- Closes a greased two-stage gearbox and carries the outer bearings.
- Datum: output axis and joint face; (x, y) in mm.
- Under the joint face lies a paper gasket, 0.5 mm thick, which the screws squeeze by an eighth.
- Case rim: tangents round circles (x, y, radius) (0,-42,33), (50,-48,11), (68,14,11), (45,60,9), (0,78,17), (-23,54.6,35.5), (-62,41,9), (-68,14,11), (-50,-48,11).
- M8 through screws: (±50,-48), (±68,14). M5: (0,-67), (31,68), (-62,41). 6 mm dowels: (±63,-17).
- Output bearing 52 x 15, starting 18.5 above the joint; shaft seal 47 x 7 outside it. Second bearing 28 x 8 at (-23,54.6), same start.
- Output gear: radius 51.9, up to 17.5 high.
- M10 x 1 filler at (42,-19), breather at (22,40).
- A sprocket hub turns 45.6 above the joint.
- Load: 6.9 kN radial at the output bearing.
- Mud and water. 1,000 a year.

A flange, a raised cup and a bearing boss at three heights suit a sand casting in A356. Outer walls have 1.5 degrees of draft. The cup's inside has none, so it is milled, like the joint, bores and seats.

The 9 mm flange follows the case rim. Inside the cup the radius is 53.5 mm, 1.6 mm clear of the gear, with a wall of about 5 mm. The roof is 12 mm thick and gives the two plugs their thread.

The boss is 66 mm across and 43.5 mm high, 2 mm short of the sprocket hub. Its 52 mm bore is 15.3 mm deep, so the bearing has 0.3 mm of end play, or 0.24 mm once the screws have squeezed the gasket. At 6.9 kN it bears on 52 x 15 mm with 9 MPa. A lip with a 42 mm bore separates the bearing from the seal.

The outer rings stand still under the load, so they slide in, and the cover closes over finished shafts. The dowel holes are 6.03 mm for the same reason. Spot faces give every screw and plug a flat seat on the cast skin.

CAD program (OpenSCAD, mm):

```openscad
// Reducer cover.

$fn = 144;
eps = 0.01;

CLEAR_5 = 5.5;  // holes for screws
CLEAR_8 = 9;
LEAD_IN = 0.5;  // chamfer at the mouth of a fitting bore
DRAFT = 1.5;  // of the reducer's sand castings
CAST_R = 3;
MAIN_BEARING = [25, 52, 15];  // 6205
PINION_BEARING = [12, 28, 8];  // 6001
MAIN_SEAT = MAIN_BEARING[1] + 0.01;  // H7: the still outer rings slide in
PINION_SEAT = PINION_BEARING[1] + 0.01;
END_PLAY = 0.3;
MOTOR_UP = 78;
FIRST = [0.8, 11, 71];
FINAL = [1.5, 11, 68];
FIRST_A = FIRST[0] * (FIRST[1] + FIRST[2]) / 2;
FINAL_A = FINAL[0] * (FINAL[1] + FINAL[2]) / 2;
MID_ANGLE = 90 + acos((pow(MOTOR_UP, 2) + pow(FINAL_A, 2) - pow(FIRST_A, 2)) / (2 * MOTOR_UP * FINAL_A));
MID = [FINAL_A * cos(MID_ANGLE), FINAL_A * sin(MID_ANGLE)];
CASE_FLOOR = 16;
CASE_H = 30;
GASKET_T = 0.5;
FIRST_W = 12;
FINAL_W = 18;
GEAR_GAP = 1;
FIRST_TOP = CASE_FLOOR + GEAR_GAP + FIRST_W;
FINAL_Z = FIRST_TOP + GEAR_GAP;
COVER_Z = CASE_H + GASKET_T;
MAIN_Z = FINAL_Z + FINAL_W + GEAR_GAP;

// heights from the cover's joint face
COVER_T = 9;
COVER_ROOF = MAIN_Z - COVER_Z;
CUP_H = 30.5;
COVER_H = 43.5;
COVER_BOSS_D = 66;
SPOT_DEPTH = 1.5;

SEAL = [35, 47, 7];
MOUNT_HOLES = [[50, -48], [68, 14], [-68, 14], [-50, -48]];
COVER_HOLES = [[0, -67], [31, 68], [-62, 41]];
COVER_DOWELS = [[63, -17], [-63, -17]];
FILLER = [42, -19];  // the sprocket's windows pass over both
BREATHER = [22, 40];
PLUG_THREAD = [10, 1];

// circles [x, y, r]
COVER_ROOM = [[0, 0, 53.5], [MID.x, MID.y, 16]];
CUP = [[0, 0, 59], [MID.x, MID.y, 21.5]];
CASE_OUTLINE = [
    [0, -42, 33], [50, -48, 11], [68, 14, 11], [45, 60, 9], [0, MOTOR_UP, 17],
    [MID.x, MID.y, 35.5], [-62, 41, 9], [-68, 14, 11], [-50, -48, 11]
];

DOWEL_D = 6;
DOWEL_SLIP_D = DOWEL_D + 0.03;

// [place, diameter, depth]
COVER_SEATS = [
    [[0, 0], MAIN_SEAT, MAIN_BEARING[2] + END_PLAY],
    [MID, PINION_SEAT, PINION_BEARING[2] + END_PLAY]
];
COVER_RELIEFS = [
    [[0, 0], SEAL[0] + 7, COVER_H - COVER_ROOF],
    [MID, PINION_BEARING[1] - 4, PINION_BEARING[2] + 1]
];
// [places, diameter, height of the cast face]
SPOT_FACES = [
    [MOUNT_HOLES, 14, COVER_T],
    [COVER_HOLES, 10, COVER_T],
    [[FILLER, BREATHER], 17, CUP_H]
];
// [places, diameter]
HOLES = [
    [MOUNT_HOLES, CLEAR_8],
    [COVER_HOLES, CLEAR_5],
    [COVER_DOWELS, DOWEL_SLIP_D],
    [[FILLER, BREATHER], PLUG_THREAD[0]]
];

slope = tan(DRAFT);
ARC_STEPS = 12;

// Fillet from a flat at height z up into a drafted wall that meets it at r.
function foot(r, z) = [
    for (i = [0 : ARC_STEPS])
        let (a = 270 - (90 - DRAFT) * i / ARC_STEPS)
        [r + CAST_R * (tan(45 - DRAFT / 2) + cos(a)), z + CAST_R * (1 + sin(a))]
];

// Fillet from the cup's drafted wall over to its roof.
function shoulder() = [
    for (i = [0 : ARC_STEPS])
        let (a = DRAFT + (90 - DRAFT) * i / ARC_STEPS)
        [-slope * (CUP_H - CAST_R - COVER_T) - CAST_R / cos(DRAFT) + CAST_R * cos(a),
         CUP_H - CAST_R + CAST_R * sin(a)]
];

// The solid inside a band drawn tight round these circles; side lists its wall upwards as [grow, z].
module wrapped(circles, side) {
    hull()
        for (c = circles)
            translate([c.x, c.y, 0])
                rotate_extrude()
                    polygon(concat(
                        [[0, side[0].y]],
                        [for (p = side) [c.z + p.x, p.y]],
                        [[0, side[len(side) - 1].y]]
                    ));
}

// The chamfer of a bore that runs down from z = 0.
module mouth(d, size = LEAD_IN) {
    translate([0, 0, -size])
        cylinder(h = size + eps, r1 = d / 2, r2 = d / 2 + size + eps);
}

module cup() {
    flare = foot(0, COVER_T);
    top = flare[ARC_STEPS];
    wrapped(CUP, concat([[top.x, COVER_T - 1], top], shoulder()));
    for (i = [0 : ARC_STEPS - 1])
        wrapped(CUP, [[flare[i].x, COVER_T - 1], flare[i], flare[i + 1]]);
}

module boss() {
    flare = foot(COVER_BOSS_D / 2, CUP_H);
    rotate_extrude()
        polygon(concat(
            [[0, CUP_H - 1], [flare[0].x, CUP_H - 1]],
            flare,
            [[COVER_BOSS_D / 2 - slope * (COVER_H - CUP_H), COVER_H], [0, COVER_H]]
        ));
}

// Its outside.
module cover_casting() {
    wrapped(CASE_OUTLINE, [[0, 0], [-slope * COVER_T, COVER_T]]);
    cup();
    boss();
}

difference() {
    cover_casting();

    wrapped(COVER_ROOM, [[0, -eps], [0, COVER_ROOF]]);

    for (s = concat(COVER_SEATS, COVER_RELIEFS))
        translate([s[0].x, s[0].y, COVER_ROOF - eps])
            cylinder(h = s[2] + eps, d = s[1]);

    translate([0, 0, COVER_H - SEAL[2]])
        cylinder(h = SEAL[2] + eps, d = SEAL[1]);
    translate([0, 0, COVER_H])
        mouth(SEAL[1], 2 * LEAD_IN);

    for (h = HOLES, at = h[0])
        translate([at.x, at.y, -eps])
            cylinder(h = COVER_H + 2 * eps, d = h[1]);

    for (s = SPOT_FACES, at = s[0])
        translate([at.x, at.y, s[2] - SPOT_DEPTH])
            cylinder(h = CAST_R + SPOT_DEPTH, d = s[1]);

    for (s = COVER_SEATS)
        translate([s[0].x, s[0].y, COVER_ROOF])
            mirror([0, 0, 1])
                mouth(s[1]);
    for (at = COVER_DOWELS)
        translate([at.x, at.y, 0])
            mirror([0, 0, 1])
                mouth(DOWEL_SLIP_D);
}
```
